- Hand knob that sets the effort on an exercise cycle, turned while riding.
- Sits above a flat steel bracket; heights run from the bracket's top face.
- Drives a brass nut with a hexagon 14 mm across flats, from 1 to 13 mm high. A 17 mm washer, 1 mm thick, lies under the hexagon.
- An 8 mm screw with a cable end rises through the nut to 24 mm at the highest setting and must stay free.
- A handlebar tube passes 22 mm from the knob's axis.
- Normal torque is about 0.3 N m; a rider may force it to 2.5 N m at the end stops.
- Sweaty hands, indoor use.
- 20,000 a year.

The screw rises inside the knob, so the knob must be hollow and fairly tall. I mould it in ABS as a cup 41 mm high, with walls of about 2.5 mm.

It tapers from 40 mm at the base to 35 mm at the top. The 20 mm radius leaves 2 mm to the handlebar tube. At 0.3 N m the fingers need only about 16 N at the rim, so the outside is smooth.

A hexagonal socket in the middle drives the nut. It narrows by 0.55 degrees a side, so it starts at 14 mm and wedges about 0.2 mm tight at the nut's top; no screw is needed. Its own wall is 2 mm at the mouth. The socket runs on up to the roof at 39.5 mm, well above the cable end at 24 mm.

The skirt stops 0.6 mm above the bracket and the socket 1.5 mm above it, clear of the washer, so the knob does not rub.

The model, in CadQuery:

```python
"""Knob."""

import math

import cadquery as cq

KNOB_D = 40
KNOB_TOP_D = 35
KNOB_HEIGHT = 42
KNOB_GAP = 0.6
NUT_AF = 14
THRUST_T = 1


def hexagon(flats, height, draft=0):
    top_flats = flats - 2 * height * math.tan(math.radians(draft))
    return (
        cq.Workplane("XY")
        .polygon(6, flats / math.cos(math.pi / 6))
        .workplane(offset=height)
        .polygon(6, top_flats / math.cos(math.pi / 6))
        .loft(ruled=True)
    )


roof, foot = KNOB_HEIGHT - 2.5, THRUST_T + 0.5
body = (
    cq.Workplane("XZ")
    .polyline([
        (0, KNOB_HEIGHT),
        (KNOB_TOP_D / 2, KNOB_HEIGHT),
        (KNOB_D / 2, 2),
        (KNOB_D / 2, KNOB_GAP),
        ((KNOB_D - 5) / 2, KNOB_GAP),
        ((KNOB_TOP_D - 4.7) / 2, roof),
        (0, roof),
    ])
    .close()
    .revolve(360, (0, 0, 0), (0, 1, 0))
    .edges(">>Z[-2]").fillet(1)  # inside, under the roof
    .edges(">Z").fillet(1.5)
)

# the socket wedges on the nut's hexagon
result = (
    body
    .union(hexagon(NUT_AF + 4, roof - foot, draft=-0.55).translate((0, 0, foot)))
    .cut(hexagon(NUT_AF, roof - foot, draft=0.55).translate((0, 0, foot)))
)
```
